Part wanted: a removable cover over the belt drive on the side of a robot's forearm, 600 a year.

- Datum: middle of the forearm's machined face, x toward the wrist. The face is an oval with round ends, 395 × 110 mm.
- Fixing: M4 threads at (±192, 0), (-60, ±49.5) and (70, ±49.5), 8.5 mm deep. A gasket, 0.8 mm thick when squeezed, lies between.
- Inside: two pulleys, 32 mm across, at x = 12 and 142.5, with shafts that end up to 30 mm above the face. A motor plate, 66 mm wide and centred on y = 0, spans x = -51 to 79 over its adjustment. Round the shaft at x = 142.5 the reducer's body, 74 mm across, stands 8 mm above the face.
- It moves with the arm and is knocked by tools and students. Sealed to IP54.
- It adds to the arm's width, so keep it low.
- Technicians remove it with a hexagon key to tension the belt.

The arm gets knocked, so I want a stiff metal shell. Bent sheet can't follow the round ends without welding, and at 600 a year a pattern costs far less than a metal mould. It is sand cast in A356, then faced on the rim and drilled.

The shell is 36 mm high with 4.5 mm walls. Its roof is 32.3 mm above the forearm's face inside, 2.3 mm over the higher shaft. The sides lean 2° to leave the sand, and the outer top edge is rounded 12 mm.

Screws through the full height would be long and stand out. Instead, a scallop 14 mm wide is let into the side at each screw, and the head seats 8 mm above the rim. An M4 × 16 then reaches 7.2 mm into the forearm. Behind each scallop the wall bulges inward, at least 4 mm thick as cast, so the room stays closed. At the rim the side bulges end 38.5 mm from the middle line, clear of the motor plate's edge at 33.

The bulge at the wrist end is milled back to x = 182, up to 9 mm above the rim, when the rim is faced. Uncut, it would clear the reducer's body by only 1.2 mm, and a sand casting can stray by about 1 mm there, with 0.25 mm more from the play in the screw holes. The cut leaves 2.5 mm to the reducer and over 7 mm of metal beside the screw hole. Between the cut's upper corner and the scallop, the wall is 3.2 mm thick.

CAD program (CadQuery, mm):

```python
"""Belt cover. Its rim lies at z = 0, the squeezed gasket's 0.8 mm above the forearm's face."""

import cadquery as cq

J5_X = 620
CLEARANCE = {3: 3.4, 4: 4.5, 5: 5.5, 6: 6.6, 8: 9, 10: 11, 16: 18}
FORK_START, FORK_R = 335, 55
FORK_SCREWS = [(-192, 0), (192, 0), *[(x, y) for x in (-60, 70) for y in (-49.5, 49.5)]]

COVER_WALL = 4.5
DEPTH, EDGE = 36, 12
M, GRIP, SCALLOP = 4, 8, 14
RELIEF_X, RELIEF_H = 182, 9  # the bulge at the wrist end is milled back to here, clear of the reducer


def cutters(*profile):
    """A turned tool at each screw, its profile given as diameters and heights."""
    tool = (
        cq.Workplane("XZ")
        .polyline([(d / 2, z) for d, z in profile])
        .close()
        .revolve(360, (0, 0, 0), (0, 1, 0))
        .val()
    )
    return cq.Workplane("XY").pushPoints(FORK_SCREWS).eachpoint(lambda loc: tool.moved(loc))


def dome(inset=0):
    width = 2 * (FORK_R - inset)
    return (
        cq.Workplane("XY")
        .slot2D(J5_X - FORK_START + width, width)
        .extrude(DEPTH - inset, taper=2)
        .faces(">Z")
        .edges()
        .fillet(EDGE - inset)
    )


def cover_skin():
    """A drafted dome with a scallop over each screw."""
    floor = GRIP + 2
    return dome().cut(cutters((0, floor), (SCALLOP, floor), (SCALLOP + 3, DEPTH), (0, DEPTH)))


def cover_room():
    """The dome's inside, with a boss behind each screw."""
    boss = SCALLOP + 2 * COVER_WALL - 1
    return dome(COVER_WALL).cut(cutters((0, 0), (boss, 0), (boss + 3, DEPTH), (0, DEPTH)))


def screw_holes():
    """A hole below each head's seat, and room for the head above it."""
    d, head_d = CLEARANCE[M], 2 * M
    above = GRIP + DEPTH
    return cutters((0, above), (head_d, above), (head_d, GRIP), (d, GRIP), (d, 0), (0, 0))


relief = cq.Workplane("XY").box(10, 20, 2 * RELIEF_H).translate((RELIEF_X - 5, 0, 0))

result = cover_skin().cut(cover_room()).cut(screw_holes()).cut(relief)
```
